This part holds a crank down on its slip clutch. The crank turns on a 14 mm post with a bore of 14.3 mm, and its top face is level with the post's. Three sprung balls push the crank up with 27 N in all, and it rubs on this part whenever the clutch slips. A press on the crank's handle can pry at one edge with about 40 N more. The post has a 4.5 mm shaft through its middle, which turns on its own, and two holes for 2.2 mm tapping screws, 4.7 mm to each side of the centre. A knob covers everything; its recess has room for about 20 mm across and for 3.2 mm above the crank's face, screw heads of 1.8 mm included. Sweat can get in. The product needs one, at 30 a year.

Little height is free: screw heads and recess leave only 1.4 mm, so this has to be thin metal. I choose 1 mm stainless 304, which doesn't rust and gives the turning crank a hard face. A flat disc with three holes is one laser cut, with no tooling for 30 a year.

At 19 mm across it overlaps the crank's bore by 2.35 mm all round and still clears the knob. The middle hole is 4.8 mm, so the shaft turns freely. Two 2.6 mm holes take the screws, with 1 mm of metal left between each and the middle hole. That is narrow, but the screw heads clamp it flat on the post there, and the crank's push acts outside it.

The part in CadQuery (millimetres):

```python
"""Retainer. : it holds the crank down on the clutch's balls."""

import cadquery as cq

SMALL_CLEAR = 2.6
PLAY = 0.3
SHAFT_D = 4.5
SHAFT_BORE = SHAFT_D + PLAY
CRANK_SCREW_R = 4.7
RETAINER_D = 19
RETAINER_T = 1

retainer = (
    cq.Workplane("XY")
    .circle(RETAINER_D / 2)
    .circle(SHAFT_BORE / 2)
    .pushPoints([(CRANK_SCREW_R, 0), (-CRANK_SCREW_R, 0)])
    .circle(SMALL_CLEAR / 2)
    .extrude(RETAINER_T)
)

result = retainer
```
